This is the middle housing of a servo motor: it holds the stator core, joins two end brackets and sheds the heat. Lengths count from its front end; angles are seen from the rear, with 90° up.

- Stator core: steel, 118 ±0.055 mm across, from 28 to 188 mm; it must not turn under 47.6 N m at 110 °C.
- Brackets: joint faces at 0 and 216 mm, 119.98 mm spigots 6 mm long with O-rings, four M6 screws each on a 132 mm circle from 30°, and a 3 mm dowel at x −23, y 60.5.
- Machine bolts: M8 with 16 mm washers on a 145 mm circle at 45° must pass outside.
- Outside: within a 130 mm square, flat on top.
- Connector box on top, centred at 182 mm: four M3 on a 34.9 mm square, outside its gasket, with thread locker to seal their threads. Five leads must pass up into it from behind the core, in a silicone grommet made for a 20 × 10 mm slot, and an M5 earth screw sits inside it.
- Coolant splash; 3,000 a year.

The section is the same from end to end and may have no draft, so I extrude it in 6063-T6, saw it, then bore and mill it. The sides carry flutes, and the hollow corners clear the M8 washers and carry fine ribs for cooling.

The core is held by shrinkage alone. A bore of 117.8 mm gives 0.2 mm of interference, 0.134 at the loosest; heating to 110 °C takes 118 × 90 × 11×10⁻⁶ = 0.117 mm of it, and I expect the rest to hold some 300 N m. A 116 mm land stops the core at 28 mm.

Both ends open to 120 mm for the spigots, which leaves 5 mm of wall at the flats and about 4 mm in the corners. The leads pass through a 20 × 10 mm slot at 195 mm, whose edge is 2 mm behind the core. The box's M3 holes go through into the bore, so there the thread locker alone keeps the coolant out. The outside is painted, with seats, threads and the box's place masked for sealing and earthing.

The part in CadQuery (millimetres):

```python
"""Frame. z = 0 is its front end; sizes named ..._Z count from the front bracket's flange face, FLANGE_T in front of it."""

import math
import cadquery as cq

LEAD_IN = 0.5
EDGE_BREAK = 0.3  # chamfer on the cut edges that a hand meets
DRILL_POINT = 140
PITCH = {2.5: 0.45, 3: 0.5, 4: 0.7, 5: 0.8, 6: 1, 8: 1.25}
FLANGE = 130
FLANGE_T = 12
TIE_PCD = 132
TIE_ANGLE = 30
SPIGOT_D = 120
DOWEL_D = 3
DOWEL_L = 8
DOWEL_AT = (-23, 60.5)
FRAME_END_Z = 228
FRAME_L = FRAME_END_Z - FLANGE_T
FRAME_FLAT, CORNER_FLARE, CORNER_R = 82, 8, 8  # each hollow corner clears an ISO 7089 M8 washer
FLUTES, FLUTE_W, FLUTE_DEPTH = (31.5, 37), 3.5, 2.5
FINE_RIBS, FINE_PITCH, FINE_FIRST, FINE_R, PROFILE_R = 5, 2.3, 9.7, 0.65, 0.4
TIE_THREAD = 16.5
SHRINK = 0.2  # the frame goes on at 170 C, and still grips the smallest core at its working 110 C
LAND_D, LAND_L, LAND_RAMP, FRAME_SEAT_L = 116, 4, 6, 8  # the land that stops the core
WINDOW_W, WINDOW_L, WINDOW_Z = 20, 10, 207  # for the leads
EARTH_X = -13.5
EARTH_Z = 197
BOX_Z = 194
POWER_HOLES = 34.9
CORE_Z = 40
STATOR_D = 118


def tan(angle):
    return math.tan(math.radians(angle))


def polar(radius, angle):
    return radius * math.cos(math.radians(angle)), radius * math.sin(math.radians(angle))


def section(points):
    """Half of a round piece, from (radius, z) points, to revolve about z."""
    return cq.Workplane("XZ").polyline(points).close()


def drill_depth(size, thread):
    """How deep the tap drill's full diameter goes for a blind thread."""
    return round(thread + 2 * PITCH[size], 1)


def point_length(d):
    return d / 2 / tan(DRILL_POINT / 2)


def blind_hole(d, depth):
    """A drilled hole that goes down from z = 0."""
    points = [(0, 0), (d / 2, 0), (d / 2, -depth), (0, -depth - point_length(d))]
    return section(points).revolve(360, (0, 0, 0), (0, 1, 0))


def tapped_hole(size, thread):
    """A blind tapped hole that goes down from z = 0."""
    drilled = blind_hole(size - PITCH[size], drill_depth(size, thread))
    return drilled.union(cq.Workplane("XY").circle(size / 2).extrude(-thread))


def from_front(z):
    """A face that looks toward the shaft's tip. Patterns on it are mirrored in y."""
    return cq.Plane(origin=(0, 0, z), xDir=(1, 0, 0), normal=(0, 0, -1))


def on_top(y, z):
    """A face that looks up: its x is the motor's, its y points to the front."""
    return cq.Plane(origin=(0, y, z), xDir=(1, 0, 0), normal=(0, 1, 0))


def frame_profile():
    """The extrusion's outside: a square with fluted sides and finely ribbed hollow corners."""
    half, edge = FLANGE / 2, FRAME_FLAT / 2
    apex = (edge + half * tan(CORNER_FLARE)) / (1 + tan(CORNER_FLARE))
    corner = [(half, edge), (apex, apex), (edge, half)]
    points = (
        corner
        + [(-y, x) for x, y in corner]
        + [(-x, -y) for x, y in corner]
        + [(y, -x) for x, y in corner]
    )

    ribs = [polar(FINE_FIRST + k * FINE_PITCH, -CORNER_FLARE) for k in range(FINE_RIBS)]
    ribs = [(apex + x, apex + y) for x, y in ribs]
    ribs += [(y, x) for x, y in ribs]
    flutes = [(half, side * y) for y in FLUTES for side in (-1, 1)]
    quarters = [cq.Location((0, 0, 0), (0, 0, 1), 90 * k) for k in range(4)]

    reach = apex + CORNER_R
    hollows = cq.selectors.BoxSelector((-reach, -reach, -1), (reach, reach, 1))
    return (
        cq.Sketch()
        .polygon(points + points[:1])
        .vertices(hollows)
        .fillet(CORNER_R)
        .reset()
        .push([q * cq.Location((x, y, 0)) for q in quarters for x, y in ribs])
        .circle(FINE_R, mode="s")
        .reset()
        .push([q * cq.Location((x, y, 0)) for q in quarters for x, y in flutes])
        .rect(2 * FLUTE_DEPTH, FLUTE_W, mode="s")
        .reset()
        .vertices(cq.selectors.InverseSelector(hollows))
        .fillet(PROFILE_R)
        .reset()
    )


def frame_bore():
    """The frame's bore from the rear end to the front, as (radius, z from the front end)."""
    seat, core, land, stop = SPIGOT_D / 2, (STATOR_D - SHRINK) / 2, LAND_D / 2, CORE_Z - FLANGE_T
    return [(seat + LEAD_IN, FRAME_L), (seat, FRAME_L - 1.2), (seat, FRAME_L - FRAME_SEAT_L), (core, FRAME_L - FRAME_SEAT_L - 2.5), (core, stop), (land, stop),
            (land, stop - LAND_L), (seat, stop - LAND_L - LAND_RAMP), (seat, 1.2), (seat + LEAD_IN, 0)]


top, wall = FLANGE / 2, 2 * (FLANGE - STATOR_D)
frame = (
    cq.Workplane("XY")
    .placeSketch(frame_profile())
    .extrude(FRAME_L)
    .faces("|Z")
    .edges()
    .chamfer(EDGE_BREAK)
)
frame = frame.cut(section([(0, FRAME_L), *frame_bore(), (0, 0)]).revolve(360, (0, 0, 0), (0, 1, 0)))

tie_hole = tapped_hole(6, TIE_THREAD).val()
dowel_hole = (
    blind_hole(DOWEL_D - 0.2, DOWEL_L / 2 + 1)
    .union(cq.Workplane("XY").circle(DOWEL_D / 2).extrude(-DOWEL_L / 2))
    .val()
)
rear = cq.Plane(origin=(0, 0, FRAME_L), xDir=(1, 0, 0), normal=(0, 0, 1))
for face, mirrored in ((from_front(0), -1), (rear, 1)):
    frame = frame.cut(
        cq.Workplane(face)
        .polarArray(TIE_PCD / 2, mirrored * TIE_ANGLE, 360, 4)
        .eachpoint(lambda loc: tie_hole.moved(loc), True)
    )
    frame = frame.cut(
        cq.Workplane(face)
        .pushPoints([(DOWEL_AT[0], mirrored * DOWEL_AT[1])])
        .eachpoint(lambda loc: dowel_hole.moved(loc), True)
    )

window = cq.Workplane(on_top(top, WINDOW_Z - FLANGE_T)).slot2D(WINDOW_W, WINDOW_L).extrude(-wall)
box_holes = (
    cq.Workplane(on_top(top, BOX_Z - FLANGE_T))
    .rarray(POWER_HOLES, POWER_HOLES, 2, 2)
    .circle(3 / 2)  # M3
    .extrude(-wall)
)
earth_hole = (
    cq.Workplane(on_top(top, BOX_Z - FLANGE_T))
    .pushPoints([(EARTH_X, BOX_Z - EARTH_Z)])
    .circle(5 / 2)  # M5
    .extrude(-wall)
)
frame = frame.cut(window).cut(box_holes).cut(earth_hole)

result = frame
```
